This part joins a tool to the end of a robot's 20 mm hollow shaft, which may not be altered; the shaft can turn it with 16 N m and push with 540 N. The shaft has a flat 8.5 mm from its axis, from 4.5 to 21.5 mm above its end, a 12 mm bore that carries a cable, and a collar 31 mm above its end; a separate bar, 10 mm thick, bears on the flat, pulled by two M5 screws 30 mm apart and 13 mm above the shaft's end. The tool's top face lies 8 mm below the shaft's end, with M4 threads at y ±16 mm and 3 mm dowel holes at (-8, 12) and (10, -12), the flat facing +y; make 50 a year.

I use a solid block rather than a slit clamp. The bore then stays true, and the bar on the flat sets the angle, so a replaced tool returns to the same heading. It is 6061-T6, milled from a 44 x 44 x 30 mm block and anodised.

The shaft enters a 20 mm bore and stops on an 8 mm floor, which sets the tool's height. Above the floor the block is cut back to 7.5 mm from the axis. This leaves 1 mm under the bar, so the screws press the bar on the shaft and not on the block. At 16 N m the flat's edge, 5.3 mm out, loads the bar with 3 kN, which two M5 screws can hold.

A 12 mm hole through the floor passes the cable. Two reamed 3 mm seats hold the dowels, and two 4.5 mm holes take the tool's screws. The top ends 9 mm below the collar.

CAD program (CadQuery, mm):

```python
"""Tool clamp. One solid body carries the tool; the bar draws the shaft into its seat."""

import cadquery as cq

SHAFT_D = 20
SHAFT_BORE = 12
TOOL_CLAMP, TOOL_Z, TOOL_TOP, TOOL_SCREW_Y, LEAD_IN = 44, -8, 22, 16, 0.6
FLAT_Y = 8.5
BAR_Z = (5, 21)
BAR_SCREW_X = 15
BAR_GAP = 1
TOOL_PINS, TOOL_PIN_D, TOOL_PIN_L = [(-8, 12), (10, -12)], 3, 10
PITCH = {5: 0.8}
CLEAR = {4: 4.5}


def tap(size, spots, plane, thread):
    """Tapped holes; a thread is drawn at its major diameter."""
    holes = cq.Workplane(plane).pushPoints(spots)
    core = holes.circle((size - PITCH[size]) / 2).extrude(thread + 3 * PITCH[size])
    return core.union(cq.Workplane(plane).pushPoints(spots).circle(size / 2).extrude(thread))


def ream_blind(d, spots, plane, depth):
    """Blind dowel holes, with the drilled hole that runs on under the reamer."""
    seats = cq.Workplane(plane).pushPoints(spots).circle(d / 2).extrude(depth)
    return seats.union(cq.Workplane(plane).pushPoints(spots).circle((d - 0.2) / 2).extrude(depth + 1.5))


TOOL_SCREWS = [(0, -TOOL_SCREW_Y), (0, TOOL_SCREW_Y)]
BAR_SCREWS = [(s * BAR_SCREW_X, sum(BAR_Z) / 2) for s in (-1, 1)]


def tool_clamp_step():
    return (
        cq.Workplane("XY", origin=(0, FLAT_Y - BAR_GAP, 0))
        .box(TOOL_CLAMP + 16, TOOL_CLAMP, TOOL_TOP + 1, centered=(True, False, False))
    )


part = (
    cq.Workplane("XY", origin=(0, 0, TOOL_Z))
    .box(TOOL_CLAMP, TOOL_CLAMP, TOOL_TOP - TOOL_Z, centered=(True, True, False))
    .edges("|Z")
    .fillet(1.5)
    .faces(">Z")
    .workplane(origin=(0, 0, TOOL_TOP))
    .hole(SHAFT_D, TOOL_TOP)
    .faces(">Z")
    .edges(cq.selectors.RadiusNthSelector(-1))
    .chamfer(LEAD_IN)
    .cut(tool_clamp_step())
)

part = (
    part.faces(">Z")
    .workplane(origin=(0, 0, TOOL_TOP))
    .hole(SHAFT_BORE)
    .faces(">Z")
    .workplane(origin=(0, 0, TOOL_TOP))
    .pushPoints(TOOL_SCREWS)
    .hole(CLEAR[4])
)

bar_face = cq.Plane.named("XZ", origin=(0, FLAT_Y - BAR_GAP, 0))
tool_face = cq.Plane.named("XY", origin=(0, 0, TOOL_Z))
part = part.cut(tap(5, BAR_SCREWS, bar_face, 12))
part = part.cut(ream_blind(TOOL_PIN_D, TOOL_PINS, tool_face, TOOL_PIN_L / 2))

result = part
```
